A blade rises at each side of a roller deck and keeps the pallet aboard. We need 48 a year. Heights count from the crank pin's middle with the blade raised, y sideways from it.

The pallet's underside runs at 130. A runaway pallet strikes at 142 with 7 kN, square to the blade. The blade slides in a plastic-lined channel, 80.4 × 10.4, which backs it from 23 to 110.

An 8 mm crank pin on a 25 radius lowers it by 50, swinging out to y = -25 on the way. The drive can push with 200 N. Lowered, the blade must be well clear of pallets.

Two proximity switches face it at y = 22, heights -2 and -57. The upper must see steel only when the blade is up, the lower only when it is down, each within 3 mm of the end of travel.

The blow sets the section. The pallet strikes 32 mm above the channel's mouth, so the blade bends with 7000 × 32 = 224 000 N mm. At 80 × 10 mm that is 168 MPa, less than half the yield of S355.

The blade is 170 high, from -10 to 160. Raised, it stands 30 mm above the pallet's underside, and lowered 20 mm below it. The top corners have a 3 mm radius.

The crank pin runs in a cross slot 8.3 wide, from y = -26 to +1 between its end centres. This slot is milled, because the pin slides in it; the rest is laser cut. The piece is tumbled and zinc plated.

A window, 16 wide from 1 to 61, does the switching. With the blade up, the upper switch sees the foot under the window. With it down, that switch looks through the window and the lower one sees the foot. Each changes over 3 mm before the end of travel.

CAD program (FreeCAD, mm):

```python
"""Stop blade. Raised, its foot makes the upper switch; lowered, it makes the lower one, and the upper one looks through its window."""

import FreeCAD as App
import Part
from FreeCAD import Vector

CRANK_R = 25
CRANK_PIN_D = 8
BLADE_W, BLADE_T, BLADE_H, BLADE_SLOT_Z, BLADE_SLOT = 80, 10, 170, 10, (CRANK_R + 2, CRANK_PIN_D + 0.3)
BLADE_WINDOW = (16, 1, 61)
SWITCH_Y = 22


def edges_through(shape):
    """The straight edges that run through the blade's thickness."""
    return [e for e in shape.Edges if abs(e.CenterOfMass.x - BLADE_T / 2) < 0.01]


def panel(u0, u1, v0, v1, r=0):
    """A rectangle as thick as the blade, by its edges."""
    box = Part.makeBox(BLADE_T, u1 - u0, v1 - v0, Vector(0, u0, v0))
    if r:
        box = box.makeFillet(r, edges_through(box))
    return box


def slot(y, z, length, width):
    """A slot as thick as the blade, by its middle, the distance of its end centres and its width."""
    y0, y1, r = y - length / 2, y + length / 2, width / 2
    wire = Part.Wire([
        Part.LineSegment(Vector(0, y0, z - r), Vector(0, y1, z - r)).toShape(),
        Part.Arc(Vector(0, y1, z - r), Vector(0, y1 + r, z), Vector(0, y1, z + r)).toShape(),
        Part.LineSegment(Vector(0, y1, z + r), Vector(0, y0, z + r)).toShape(),
        Part.Arc(Vector(0, y0, z + r), Vector(0, y0 - r, z), Vector(0, y0, z - r)).toShape(),
    ])
    return Part.Face(wire).extrude(Vector(BLADE_T, 0, 0))


wide, low, high = BLADE_WINDOW
blade = panel(-BLADE_W / 2, BLADE_W / 2, -BLADE_SLOT_Z, BLADE_H - BLADE_SLOT_Z)
blade = blade.makeFillet(3, [e for e in edges_through(blade) if e.CenterOfMass.z > 0])
blade = blade.cut(slot(-CRANK_R / 2, 0, *BLADE_SLOT))
blade = blade.cut(panel(SWITCH_Y - wide / 2, SWITCH_Y + wide / 2, low, high, 5))

result = blade
Part.show(result)
```
